An upright panel in a machine's lower bay carries about 3 kg of electrics and must be loaded on the bench before it goes in; 300 a year. From floor level it stands between a base at 70.7 mm and a deck at 512, both with M4 threads at x 0 and ±160, 17 mm in front of its rear face, and between side frames 375 apart. On its rear go a power supply (220 x 62, M4 on 190 x 40), a computer (M4 on 75 square), two drivers (each with two M4, one 112 above the other), wiring ducts, a DIN rail and a 160 x 100 control board on six standoffs (75 apart in two rows, the rows 90 apart); on its front a liquid trap with two M4, 54 apart side by side; cables and hoses pass through it.

Both faces carry units, so a flat sheet with flanges at top and bottom suits it: 1.9 mm galvanised steel, laser-cut and folded twice. The flanges point forward, 26 deep, and take three screws each.

A folded height varies, and base and deck don't give way. I make the plate 440.3 high, 1 mm short of its place, and fill the gap at the deck with shims. It is 366 wide, which leaves 4 mm on each side for putting it in.

Once the plate is loaded nobody can hold a nut behind it. So rail, ducts, drivers and trap screw into 16 pressed-in M4 nuts, while supply and computer have their own threads and take screws from the front. Six 4.2 holes hold the board's standoffs. Leads pass through four holes of 31.8, sized for snap bushings, since a cut steel edge would chafe them.

The model, in OpenSCAD:

```openscad
// Electrics plate. Its rear face is y = 0, and the floor is z = 0.

$fn = 96;
eps = 0.01;

SIDES = [-1, 1];

// Places at -x and +x in a row.
function pair(x, v) = [for (s = SIDES) [s * x, v]];

// The corners of a rectangle a x b.
function four(a, b, at = [0, 0]) =
    [for (t = SIDES, s = SIDES) [at[0] + s * a / 2, at[1] + t * b / 2]];

function about(centre, places) = [for (p = places) centre + p];

CLEAR = 4.5;   // M4
CLINCH = 5.4;  // M4, shank
SKIN = 1.9;
BASE_TOP = 70.7;
DECK_TOP = 530;
DECK_T = 18;
DECK_UNDER = DECK_TOP - DECK_T;
SHIM_T = 1;  // the plate is so much lower than its place between base and deck
VESA = 75;
TRAP = [60, 165];
TRAP_SCREWS = pair(27, 0);
PANEL_Y = 298;
PANEL_W = 366;
PANEL_FLANGE = 26;
PANEL_SCREWS = [for (x = [-160, 0, 160]) [x, PANEL_Y - 17]];
LOW_HOLE = [-10, 112];
MIDDLE_HOLE = [-10, 165];
HIGH_HOLES = pair(162, 445);
PANEL_HOLE_D = 31.8;
PANEL_HOLES = concat([LOW_HOLE, MIDDLE_HOLE], HIGH_HOLES);
SUPPLY = [-70, 289];
SUPPLY_HOLES = four(190, 40);
COMPUTER = [128, 283];
BOARD = [98, 140];
DRIVERS = pair(78, 443);
DRIVER_HOLES = [[0, -56], [0, 56]];
DUCTS_Z = [222, 360];
DUCT_HOLES = [-150, 0, 150];
RISER = [57, (DUCTS_Z[0] + DUCTS_Z[1]) / 2];
RISER_HOLES = [-35, 35];
DIN_RAIL = [-105, 140];
DIN_HOLES = [-71, 71];
DRIVER_SCREWS = [for (d = DRIVERS, h = DRIVER_HOLES) d + h];
DUCT_SCREWS = concat(
    [for (z = DUCTS_Z, x = DUCT_HOLES) [x, z]],
    [for (z = RISER_HOLES) RISER + [0, z]]
);
DIN_SCREWS = [for (x = DIN_HOLES) DIN_RAIL + [x, 0]];
PANEL_NUTS = concat(DRIVER_SCREWS, DUCT_SCREWS, DIN_SCREWS);
BOARD_HOLES = [for (y = [-45, 45], x = [-75, 0, 75]) [x, y]];

low = BASE_TOP;
high = DECK_UNDER - SHIM_T;

// Holes through the face, at [x, z].
module drill(places, d) {
    for (p = places)
        translate([p[0], eps, p[1]])
            rotate([90, 0, 0])
                cylinder(d = d, h = SKIN + 2 * eps);
}

// One side of the bent sheet, running on past the ends of the flanges.
module rim(inset, radius) {
    offset(r = radius) offset(delta = -radius)
        translate([-2 * PANEL_FLANGE, low + inset])
            square([2 * PANEL_FLANGE - inset, high - low - 2 * inset]);
}

// The section of the bent sheet, in y and z.
module folded() {
    intersection() {
        difference() {
            rim(0, 2 * SKIN);
            rim(SKIN, SKIN);
        }
        translate([-PANEL_FLANGE, low])
            square([PANEL_FLANGE, high - low]);
    }
}

difference() {
    rotate([90, 0, 90])
        linear_extrude(height = PANEL_W, center = true)
            folded();

    // Screws through both flanges
    for (p = PANEL_SCREWS)
        translate([p[0], p[1] - PANEL_Y, low - eps])
            cylinder(d = 5, h = high - low + 2 * eps);

    drill(concat(about(SUPPLY, SUPPLY_HOLES), four(VESA, VESA, COMPUTER)), CLEAR);
    drill(concat(PANEL_NUTS, about(TRAP, TRAP_SCREWS)), CLINCH);
    drill(about(BOARD, BOARD_HOLES), 4.2);
    drill(PANEL_HOLES, PANEL_HOLE_D);
}
```
